Needed: the top closure of a throwaway gas-drying cartridge, 2,000 a year. It hangs the cartridge from a purifier's head and leads the dried gas up into it. Datum: the head's flat seat, z up.

- Head's socket: lead-in from 13.3 mm at the seat, 12.3 mm bore up to z = 6.5, then 3/8-24 UNF female to z = 21, nickel plated.
- Seal: a 9.25 × 1.78 mm O-ring in that bore keeps wet gas out.
- Wet gas enters through a 6 mm hole in the seat, 11 mm off the axis, which must stay open.
- Head's recess: the seat is its floor; it is 31 mm across and reaches down to z = -12. The wet gas leaves it round the cartridge, so a gap must stay there.
- Can: tinned steel tube, 29 mm outside, 28 mm inside, its top end at z = -4.5. The joint must be gas-tight and carry 2 N m from the fitter's hand.
- A 27.6 mm screen presses against the underside; gas must reach the outlet from most of its area.
- Gas passage: 6 mm bore or more.

The joint to the can must seal and carry torque, and brass takes both solder and a fine thread. I turn the piece from C360 bar, with the plug side in a second chucking.

A 15 mm flange stops on the seat. Its edge is 0.5 mm clear of the inlet hole, and its 3 mm height holds the wide part off the seat so that gas can spread.

The ring groove has a 9.5 mm root, which gives about 21% squeeze in the 12.3 mm bore. The 3/8-24 thread engages for about 10 mm.

Below, a 29 mm rim stops the can and a 27.7 mm plug enters it by 4 mm. The 0.15 mm gap fills with solder, which 2 N m shears at only 0.4 MPa. A 20 mm pocket, 2 mm deep, gathers gas from the screen into the 6 mm bore.

The thread relief is the weakest section, with a 1 mm wall. Tightening at 2 N m pulls it with about 1 kN, or 45 MPa.

CAD program (build123d, mm):

```python
"""Connector. Hollow nipple and the can's plug in one. Origin on the flange's stop face"""

from build123d import *

EDGE, GROOVE_EDGE = 0.3, 0.15  # broken edges; those of the O-ring grooves
PASSAGE_D = 6  # gas drillings
NIPPLE_CREST = 9.48
RING_ROOT = 9.5
RING_LAND = 12.2
RING_FROM = 2
RING_TO = 4.4
RING_END = 5.6
NIPPLE_L, NIPPLE_RELIEF, NIPPLE_ROOT, NIPPLE_CHAMFER = 19, 2.2, 8, 0.8
FLANGE_D, FLANGE_H, RIM_H, PLUG_H = 15, 3, 1.5, 4
PLENUM_D, PLENUM_H = 20, 2  # room in the connector that gathers the gas
CAN_D = 29
TIN = 0.5
CAN_BORE = CAN_D - 2 * TIN
PLUG_D = CAN_BORE - 0.3  # solder fills the play


def corner(sketch, r, z):
    return sketch.vertices().sort_by_distance((r, z))[0]


with BuildPart() as connector:
    with BuildSketch(Plane.XZ) as section:
        land, root, thread = RING_LAND / 2, RING_ROOT / 2, NIPPLE_CREST / 2
        relief = RING_END + NIPPLE_RELIEF
        Polygon((0, 0), (land, 0), (land, RING_FROM), (root, RING_FROM), (root, RING_TO),
                (land, RING_TO), (land, RING_END), (NIPPLE_ROOT / 2, RING_END), (NIPPLE_ROOT / 2, relief),
                (thread, relief), (thread, NIPPLE_L), (0, NIPPLE_L), align=None)
        chamfer(corner(section, thread, NIPPLE_L), NIPPLE_CHAMFER)
        chamfer(corner(section, land, RING_END), EDGE)
        chamfer([corner(section, land, z) for z in (RING_FROM, RING_TO)], GROOVE_EDGE)
    revolve()
    for d, height in (FLANGE_D, FLANGE_H), (CAN_D, RIM_H), (PLUG_D, PLUG_H):
        with BuildSketch(connector.faces().sort_by(Axis.Z)[0]):
            Circle(d / 2)
        extrude(amount=height)
    with Locations(connector.faces().sort_by(Axis.Z)[0]):
        CounterBoreHole(PASSAGE_D / 2, PLENUM_D / 2, PLENUM_H)

result = connector.part
```
